- One of two parallel members that form the lower link of a picking arm. 40 a year.
- Datum: shoulder axis, x along the link; y from the link's middle plane; z up.
- Shoulder end: butts on a bracket at x = 49 mm, with 4.5 mm holes at y = 17, z = ±5.5.
- Elbow end: a 3 mm plate lies on the outer face, y = 22, from x = 257, with 4.5 mm holes at x = 266 and 284, z = 0. A servo begins at x = 293.
- Inner face, y = 12: three plastic pieces between the members are held by 2.9 mm screws at x = 177, 231 and 245. Their heads must not stand out, as leads are tied round the link.
- Load: 2.5 N m upright bending, 10.6 N m at motor stall.
- Keep it light.

The neighbours set a 10 mm thickness, and the end screws want metal round them, so I start from solid 6061 flat bar, 22 mm high and 243 mm long. It ends at x = 292, 1 mm short of the servo.

Strength is no issue, so weight comes out where it does least. A 14 mm wide, 6 mm deep recess in the outer face leaves a channel with 4 mm walls. It saves about 41 g of 144 g, and the 2.9 mm screw heads sink into it. At stall the channel sees 10,600/682 = 16 MPa.

The recess runs from x = 68 to 252. Before it, the end stays solid for two M4 threads, 11 mm deep. The screw on the pulled side takes at most 10,600/16.5 = 640 N. Beyond it, the solid bar carries M4 threads at 266 and 284 under the elbow plate.

The bar is milled, its end tapped in a jig, and anodised black.

The part in CadQuery (millimetres):

```python
"""Link bar."""

import cadquery as cq

PITCH = {2: 0.4, 2.5: 0.45, 3: 0.5, 4: 0.7, 5: 0.8, 6: 1}
CLEAR = {2: 2.4, 2.5: 2.9, 3: 3.4, 4: 4.5, 5: 5.5}
FORK_T = 4
REST_SCREW = 245
SHOULDER_FORK = 45
BAR_H, BAR_T, BAR_END, BAR_END_SCREW, BAR_THREAD = 22, 10, 292, 5.5, 11
BAR_START = SHOULDER_FORK + FORK_T
BAR_RECESS, BAR_RECESS_W, BAR_RECESS_DEPTH, BAR_SCREWS = (68, 252), 14, 6, (266, 284)
SPACERS = (177, 231)


def tapped(wp, d, depth):
    """A blind thread, with its tap drill three pitches deeper."""
    return wp.cboreHole(d - PITCH[d], d, depth, depth + 3 * PITCH[d])


# x runs from the shoulder axis, z from the inner to the outer side
bar = (
    cq.Workplane("XY", origin=(BAR_START, 0, 0))
    .box(BAR_END - BAR_START, BAR_H, BAR_T, centered=(False, True, False))
    .faces(">Z")
    .workplane(origin=(0, 0, 0))
    .pushPoints([(u, 0) for u in BAR_SCREWS])
    .hole(4)
    .pushPoints([(u, 0) for u in (*SPACERS, REST_SCREW)])
    .hole(CLEAR[3])
    .pushPoints([(sum(BAR_RECESS) / 2, 0)])
    .slot2D(BAR_RECESS[1] - BAR_RECESS[0], BAR_RECESS_W)
    .cutBlind(-BAR_RECESS_DEPTH)
)
bar = tapped(
    bar.faces("<X")
    .workplane(origin=(BAR_START, 0, BAR_T / 2))
    .pushPoints([(side * BAR_END_SCREW, 0) for side in (-1, 1)]),
    4,
    BAR_THREAD,
)

result = bar
```
